The belly shell of a six-rotor toy holds its motors, cell and board; heights are from the floor, positions from the craft's centre. Six 6 mm motors stand every 60° at 35 mm radius, rear faces at 6.1 mm, each on a soft foot 4.8 mm across whose two ears (3.4 mm wide, 5.9 mm over both, across the arm), each over a key 1.6 mm wide, fill 5.3 to 6.1 mm, with two 0.5 mm leads up its inner side; the cell, 17 × 28 × 6 mm, lies under a board at 14.3 mm, where the cover's skirt and its collars round the motors also land and 1.2 mm screws pass up at 21.5 mm on each arm, and a switch and a charging socket face out at 90° and 150° from one arm. Outboard of each motor a board tab 4 mm wide, with a lamp under it that must shine down and out, reaches 5.3 mm from its axis and a cover lug above reaches 5.4 mm, topping out at 15.7 mm; both must snap in and hold against 23 N up through one motor; 100,000 a year.

The snaps choose the material. A catch 0.75 mm thick has to move 0.38 mm to pass the cover's lug, and its posts have only 2.8 mm to bend in: about 5% strain, which PP takes easily and which is near the limit for a stiffer plastic such as ABS. So the shell is injection moulded in PP, with walls of about 0.75 mm.

Each catch is a hoop with a window for tab and lug. Its bar starts at 15.9 mm, 0.2 mm above the lug, so that it closes on a thick board too.

Each motor sits in a cup with four crush ribs, 5.8 mm across inside, and stands on a ledge at 6.1 mm. Two pockets in the ledge take the foot's ears, so the can rests on hard plastic. A duct on the cup's inner side holds the leads.

The bay's underside is 3.3 mm above the ground, and two low ribs leave the cell 0.5 mm a side. Slots and windows lean 3 degrees, so the mould needs no slides.

CAD program (CadQuery, mm):

```python
"""Lower shell."""

import math
import cadquery as cq

ARMS = 6
ARM_STEP = 360 / ARMS
MOTOR_CIRCLE_R = 35
HANDS = (1, -1, 1, -1, 1, -1)  # 1 turns anticlockwise, seen from above
SEAM_Z = 14.3  # where the shells meet, and the board lies
DRAFT = 1
SLOPE = math.tan(math.radians(DRAFT))
SHUT_OFF = 3  # the lean of slots, windows and notches, where one half of a mould shuts on the other
SEAM_LINE = (16.7, (15.7, 6.9), (18, 5.8), (22, 4.75), (27, 3.9), (33, 3.1))
INSIDE_ROUND = 0.3
COLLAR_R = 5
COLLAR_BLEND = ((-6.3, 3.5), (-4.2, 3.65), (-2.7, 4.15))  # an arc from the arm's skirt into the collar, from the motor's axis
BOSS_CIRCLE_R = 21.5
LUG_H = 0.6
LOWER_WALL = 0.75  # PP, which fills the thin cups and lets the hoops flex
PLATE_T = 1.2
PLATE_Z = SEAM_Z - PLATE_T
PLATE_ROUND = 0.6
RIM_W = 1.5  # carries the skirt and the board's edge
CUP_TOP_R = 3.85
CUP_BOTTOM_R = 3.7  # leaves a wall that fills
CUP_BOTTOM_Z = 2.1
CUP_SADDLE_Z = 4.1  # the rim rises to this at the slots
CUP_ROUND = 0.4
SEAT_D = 6.1
GRIP_D = 5.8  # inside four crush ribs, which grip the 6 mm can
GRIP_RIB_D = 0.8
GRIP_TOP_Z = 9  # above it the ribs run out as a lead-in
LEDGE_Z = 5.3  # the pockets' floor
LEDGE_D = 4.85  # the ledge is the can's hard stop; the foot's ears lie in two pockets of it
LIP_Z = 4.5  # the ledge's underside
CUP_MOUTH_D = 5.5
SLOT_W = 1.6  # at its top
SLOT_TOP_Z = 8.6
DUCT_W = 2.9
DUCT_R = 4.5
DUCT_KNEE_Z = 5.6
DUCT_BOTTOM_Z = 3.6
GUSSET_Z = 9.2
GUSSET_R = 7.6
GROOVE_W = 1.4  # for two motor leads
GROOVE_R = 3.75
HOOP_IN_R = 5
HOOP_OUT_R = 5.75  # leaves a bar that fills
HOOP_HALF_W = 4
HOOP_TOP_Z = 17
HOOP_RAMP = (0.5, 0.7)  # across and down: tab and lug push the hoop aside on it
HOOP_ROOT_Z = PLATE_Z  # the posts stand free from here, so that they bend over 2.8
HOOP_FOOT_Z = 11.6  # where their brackets run into the cup
HOOP_BACK = 2.6  # beyond this, from the motor's axis, flange and collar stand back from the hoop
HOOP_GAP_R = 4  # the flange there
LATCH_PLAY = 0.2  # between lug and bar, so that the bar still snaps over a thick board or a long can
WINDOW_W = 4.3
BAY_APOTHEM = 16
BAY_HALF_W = 15.7
BAY_BOTTOM_Z = 3.3
BAY_DRAFT = 3
BAY_CORNER = 2.5
BAY_ROUND = 1.5
BAY_FLOOR_Z = BAY_BOTTOM_Z + LOWER_WALL
RIB_T = 0.8
RIB_H = 1.5
RIB_L = 9
SCREW_HOLE_D = 1.5
SCREW_RECESS_D = 2.7
SCREW_SEAT_Z = SEAM_Z - LOWER_WALL
PIPS = {-1: 1, 1: 2}  # under each arm: one pip for a clockwise rotor, two for an anticlockwise one
PIP_D = 0.7
PIP_H = 0.15
PIP_PITCH = 1.2
ARM_PIP_R = 24.5
FOOT_EAR_W = 3.4  # passes between the crush ribs
FOOT_EAR_T = 0.8
MOTOR_BOTTOM_Z = LEDGE_Z + FOOT_EAR_T
BOARD_T = 0.8
BOARD_TOP_Z = SEAM_Z + BOARD_T
WINDOW_TOP_Z = BOARD_TOP_Z + LUG_H + LATCH_PLAY
SWITCH_ANGLE = 90
SWITCH_SIZE = (2.6, 6.7, 1.4)
SWITCH_TRAVEL = 1.5
LEVER_SIZE = (2.5, 1.3, 0.7)
SOCKET_ANGLE = 150
SOCKET_SIZE = (5.5, 4.25, 3.5)
CELL_W = 17
CELL_PLAY = 0.5


def polar(radius, angle):
    return radius * math.cos(math.radians(angle)), radius * math.sin(math.radians(angle))


def hollow():
    """The seam's points along one hollow, from the tip of the arm along +x to the tip of the next."""
    near = [polar(SEAM_LINE[0], ARM_STEP / 2), *SEAM_LINE[1:]]
    c, s = polar(1, ARM_STEP)
    far = [(x * c + y * s, x * s - y * c) for x, y in near[1:]]
    return [cq.Vector(x, y, 0) for x, y in near[::-1] + far]


def hollow_run():
    """The seam's spacing: the distance run at each point of a hollow."""
    seam = hollow()
    return [sum((b - a).Length for a, b in zip(seam[:k], seam[1:])) for k in range(len(seam))]


def hollow_curve(points):
    """A spline through a hollow's points; all share the seam's spacing, so that their lofts don't twist."""
    return cq.Edge.makeSpline(points, parameters=hollow_run())


def inset(points, distance):
    """A hollow's points, moved square to it into the body."""
    curve = hollow_curve(points)
    ways = [curve.tangentAt(u, mode="parameter") for u in hollow_run()]
    return [p + cq.Vector(-w.y, w.x, 0).normalized() * distance for p, w in zip(points, ways)]


def star(points):
    """The closed outline of six hollows."""
    curve = hollow_curve(points)
    curves = [curve.rotate(cq.Vector(0, 0, 0), cq.Vector(0, 0, 1), k * ARM_STEP) for k in range(ARMS)]
    tips = [cq.Edge.makeLine(a.endPoint(), b.startPoint()) for a, b in zip(curves, curves[1:] + curves[:1])]
    return cq.Wire.assembleEdges([edge for pair in zip(curves, tips) for edge in pair])


def seam_star(z, distance=0.0):
    """The seam's outline at a height, drawn in by a distance."""
    return star([p + cq.Vector(0, 0, z) for p in inset(hollow(), distance)])


def pods(body):
    """Copies of a body, one at each motor's axis."""
    return (
        cq.Workplane("XY")
        .polarArray(MOTOR_CIRCLE_R, 0, 360, ARMS)
        .eachpoint(lambda loc: body.val().moved(loc))
    )


def bosses(z, diameter, depth):
    """Cylinders that hang from a height, one at each screw."""
    return (
        cq.Workplane("XY", origin=(0, 0, z))
        .polarArray(BOSS_CIRCLE_R, 0, 360, ARMS)
        .circle(diameter / 2)
        .extrude(-depth)
    )


def turned(corners, rounds=()):
    """A body of revolution about z, from (radius, height) corners; rounds are (corner's number, radius)."""
    profile = cq.Sketch().polygon([*corners, corners[0]])
    for corner, radius in rounds:
        nearest = cq.selectors.NearestToPointSelector((*corners[corner], 0))
        profile = profile.reset().vertices(nearest).fillet(radius)
    return cq.Workplane("XZ").placeSketch(profile).revolve(360, (0, 0, 0), (0, 1, 0))


def lofted(wires):
    """A body with straight flanks through wires."""
    return cq.Workplane(obj=cq.Solid.makeLoft(wires, True))


def rectangle(z, start, end, width):
    """A level rectangle from start to end along x, centred on y."""
    y = width / 2
    return cq.Wire.makePolygon([(start, -y, z), (end, -y, z), (end, y, z), (start, y, z)], close=True)


def blend(height, lean):
    """What rounds the corners between an arm and its collar, from the seam up or down; it leans in, and runs out in both."""
    wires = []
    for z in (0, height):
        near = [(x, y - abs(z) * math.tan(math.radians(lean))) for x, y in COLLAR_BLEND]
        far = [(x, -y) for x, y in near]
        outline = (
            cq.Workplane("XY", origin=(0, 0, SEAM_Z + z))
            .moveTo(*far[0])
            .threePointArc(far[1], far[2])
            .lineTo(*near[2])
            .threePointArc(near[1], near[0])
            .close()
        )
        wires.append(outline.val())
    return lofted(wires)


def pip(depth):
    """A small stud that hangs from z = 0."""
    return turned([(0, 0), (0, -depth), (PIP_D / 2 - 0.1, -depth), (PIP_D / 2, 0)])


def bay(wall):
    """The belly bay, a hexagon with two corners cut; with a wall, the room inside it."""
    apothem = BAY_APOTHEM - wall
    half_w = BAY_HALF_W - wall
    x = apothem / math.sqrt(3)
    y = 2 * apothem - math.sqrt(3) * half_w
    side = [(half_w, -y), (half_w, y), (x, apothem)]
    corners = [*side, (-x, apothem), (-half_w, y), (-half_w, -y), (-x, -apothem), (x, -apothem)]
    return (
        cq.Workplane("XY", origin=(0, 0, SEAM_Z))
        .polyline(corners)
        .close()
        .extrude(BAY_BOTTOM_Z + wall - SEAM_Z, taper=BAY_DRAFT)
        .edges()
        .filter(lambda e: e.BoundingBox().zlen > 5)
        .fillet(BAY_CORNER - wall)
        .faces("<Z")
        .edges()
        .fillet(BAY_ROUND - wall)
    )


def duct(rows, width):
    """A drafted rib from a cup's axis toward the body, through (height, reach) rows."""
    return lofted([rectangle(z, -reach, 0, width + 2 * SLOPE * (z - GUSSET_Z)) for z, reach in rows])


def window():
    """The opening in a hoop and in the flange below it: it takes the board's tab and the collar's lug, and lets the lamp shine down and out."""
    wires = []
    for depth in (0, WINDOW_TOP_Z - HOOP_FOOT_Z):
        flare = 2 * depth * math.tan(math.radians(SHUT_OFF))
        start = HOOP_GAP_R - 0.07 - SLOPE * depth
        wires.append(rectangle(WINDOW_TOP_Z - depth, start, start + COLLAR_R + flare, WINDOW_W + flare))
    return lofted(wires)


def slot():
    """The cut right across a cup, which opens toward its rim."""
    return (
        cq.Workplane("XY", origin=(0, 0, SLOT_TOP_Z))
        .rect(SLOT_W, 2 * COLLAR_R)
        .extrude(-SLOT_TOP_Z, taper=-SHUT_OFF)
    )


def hoop_gap(reach):
    """The gap that parts a hoop's posts from the flange."""
    ring = turned([(HOOP_GAP_R + 0.03, HOOP_ROOT_Z), (reach, HOOP_ROOT_Z), (reach, SEAM_Z), (HOOP_GAP_R, SEAM_Z)])
    beyond_back = cq.Workplane("XY").box(20, 40, 40, centered=(False, True, True)).translate((HOOP_BACK, 0, 0))
    return ring.intersect(beyond_back)


def cup():
    """One motor cup, solid, with its flange, its saddle-shaped rim and its lead duct."""
    body = turned([(0, CUP_BOTTOM_Z - 0.5), (CUP_BOTTOM_R, CUP_BOTTOM_Z - 0.5), (CUP_TOP_R, PLATE_Z), (COLLAR_R - SLOPE * PLATE_T, PLATE_Z),
                   (COLLAR_R, SEAM_Z), (0, SEAM_Z)], [(2, 0.25), (3, PLATE_ROUND)])
    saddle = (
        cq.Sketch()
        .polygon([(-CUP_TOP_R, 0), (CUP_TOP_R, 0), (CUP_TOP_R, CUP_BOTTOM_Z), (0, CUP_SADDLE_Z), (-CUP_TOP_R, CUP_BOTTOM_Z), (-CUP_TOP_R, 0)])
        .vertices(">Y")
        .fillet(1.5)
    )
    body = (
        body.cut(cq.Workplane("XZ").placeSketch(saddle).extrude(COLLAR_R, both=True))
        .edges()
        .filter(lambda e: e.geomType() != "LINE" and e.BoundingBox().zmax < LEDGE_Z)
        .fillet(CUP_ROUND)
    )
    rib = duct([(DUCT_BOTTOM_Z, CUP_BOTTOM_R - 0.4), (DUCT_KNEE_Z, DUCT_R - 0.07), (GUSSET_Z, DUCT_R), (PLATE_Z + 0.2, GUSSET_R)], DUCT_W)
    mouth = turned([(0, 0), (CUP_MOUTH_D / 2 + SLOPE * LIP_Z, 0), (CUP_MOUTH_D / 2, LIP_Z), (0, LIP_Z)])
    return body.union(rib).cut(mouth).cut(hoop_gap(HOOP_OUT_R)).union(blend(0.1 - PLATE_T, 38))


def hoop():
    """The catch at an arm's tip: a curved wall with a ramp, on a bracket; its window leaves a bar on two posts, over the tab and the lug."""
    lean = SLOPE / 2 * (HOOP_TOP_Z - SEAM_Z)
    body = turned([(CUP_BOTTOM_R, HOOP_FOOT_Z), (HOOP_OUT_R - 0.5, HOOP_ROOT_Z - 0.6), (HOOP_OUT_R - lean, HOOP_ROOT_Z + 0.2), (HOOP_OUT_R, SEAM_Z),
                   (HOOP_OUT_R - lean, HOOP_TOP_Z), (HOOP_IN_R + HOOP_RAMP[0], HOOP_TOP_Z), (HOOP_IN_R + lean, HOOP_TOP_Z - HOOP_RAMP[1]),
                   (HOOP_IN_R - lean, HOOP_ROOT_Z), (CUP_BOTTOM_R, HOOP_ROOT_Z)], [(4, 0.15), (7, INSIDE_ROUND)])
    side = [(HOOP_HALF_W - 0.2, HOOP_FOOT_Z - 0.1), (HOOP_HALF_W, SEAM_Z), (HOOP_HALF_W - 0.15, HOOP_TOP_Z + 0.1)]
    face = (
        cq.Sketch()
        .polygon([*side, *[(-y, z) for y, z in side[::-1]], side[0]])
        .vertices(">Y")
        .fillet(0.7)
    )
    return body.intersect(cq.Workplane("YZ", origin=(HOOP_BACK, 0, 0)).placeSketch(face).extrude(HOOP_OUT_R))


def lower_skin():
    """The lower shell's outside: star plate, belly bay, slotted cups, hoops, and the pips that tell each rotor's hand."""
    plate = (
        lofted([seam_star(PLATE_Z, 2 * SLOPE * PLATE_T), seam_star(SEAM_Z)])
        .faces("<Z")
        .edges()
        .filter(lambda e: e.Length() > 20)
        .fillet(PLATE_ROUND)
    )
    pod = cup().union(hoop()).cut(window()).cut(slot())
    stud = pip(PIP_H).val()
    places = [(*polar(ARM_PIP_R + n * PIP_PITCH, k * ARM_STEP), PLATE_Z) for k in range(ARMS) for n in range(PIPS[HANDS[k]])]
    pips = cq.Workplane("XY").pushPoints(places).eachpoint(lambda loc: stud.moved(loc))
    return (
        plate.union(bay(0))
        .union(pods(pod))
        .cut(bosses(SCREW_SEAT_Z, SCREW_RECESS_D, PLATE_T))
        .union(pips)
    )


def motor_seat():
    """The room for a foot and a motor in a cup: a ledge with two pockets, a bore with a lead-in, and four crush ribs."""
    rib = lofted([
        cq.Wire.makeCircle(GRIP_RIB_D / 2, cq.Vector(reach + GRIP_RIB_D / 2, 0, z), cq.Vector(0, 0, 1))
        for z, reach in ((MOTOR_BOTTOM_Z, GRIP_D / 2), (GRIP_TOP_Z, GRIP_D / 2 + 0.03), (GRIP_TOP_Z + 2, SEAT_D / 2 + 0.1))
    ])
    pockets = turned([(0, LEDGE_Z), (SEAT_D / 2 - 0.07, LEDGE_Z), (SEAT_D / 2 - 0.03, MOTOR_BOTTOM_Z), (0, MOTOR_BOTTOM_Z)]).intersect(
        cq.Workplane("XY", origin=(0, 0, LEDGE_Z))
        .rect(FOOT_EAR_W + 0.2, 2 * SEAT_D)
        .extrude(FOOT_EAR_T, taper=-DRAFT)
    )
    seat = turned([(0, LIP_Z), (LEDGE_D / 2 - 0.02, LIP_Z), (LEDGE_D / 2 + 0.02, MOTOR_BOTTOM_Z), (SEAT_D / 2 - 0.03, MOTOR_BOTTOM_Z),
                   (SEAT_D / 2 + 0.04, SEAM_Z - 0.3), (SEAT_D / 2 + 0.3, SEAM_Z), (0, SEAM_Z)])
    for angle in (45, 135, 225, 315):
        seat = seat.cut(rib.rotate((0, 0, 0), (0, 0, 1), angle))
    return seat.union(pockets)


def lower_room():
    """All that is hollow in the lower shell: tray, bay, motor seats, lead grooves, notches and screw holes. The floor under the cell is shut."""
    groove = duct([(LIP_Z, CUP_MOUTH_D / 2 - 0.1), (DUCT_KNEE_Z + 0.2, GROOVE_R - 0.05), (GUSSET_Z + 0.3, GROOVE_R),
                   (PLATE_Z + 0.4, GUSSET_R - LOWER_WALL), (SEAM_Z, GUSSET_R - LOWER_WALL + 0.03)], GROOVE_W)
    tray_depth = PLATE_T - LOWER_WALL
    room = (  # the tray, round the screw pads
        cq.Workplane("XY")
        .add(seam_star(SEAM_Z, RIM_W))
        .toPending()
        .extrude(-tray_depth)
        .intersect(
            cq.Workplane("XY", origin=(0, 0, SEAM_Z))
            .circle(MOTOR_CIRCLE_R - GUSSET_R - LOWER_WALL)
            .extrude(-tray_depth)
        )
        .cut(bosses(SEAM_Z, SCREW_RECESS_D + 2 * LOWER_WALL, tray_depth))
    )
    room = room.union(bay(LOWER_WALL)).union(pods(motor_seat().union(groove)))
    for angle, width, depth in ((SWITCH_ANGLE, LEVER_SIZE[1] + SWITCH_TRAVEL + 1, SWITCH_SIZE[2] + 0.6),
                                (SOCKET_ANGLE, SOCKET_SIZE[1] + 0.8, SOCKET_SIZE[2] + 0.2)):
        notch = (
            cq.Workplane("XY", origin=(BAY_APOTHEM, 0, SEAM_Z))
            .rect(5, width)
            .extrude(-depth, taper=SHUT_OFF)
            .rotate((0, 0, 0), (0, 0, 1), angle)
        )
        room = room.union(notch)
    room = room.union(bosses(SEAM_Z, SCREW_HOLE_D, LOWER_WALL))
    ribs = (  # a rib at each side of the cell
        cq.Workplane("XY", origin=(0, 0, BAY_FLOOR_Z))
        .rarray(CELL_W + 2 * CELL_PLAY + RIB_T, 1, 2, 1)
        .rect(RIB_T, RIB_L)
        .extrude(RIB_H, taper=DRAFT)
    )
    return room.cut(ribs)


result = lower_skin().cut(lower_room())
```
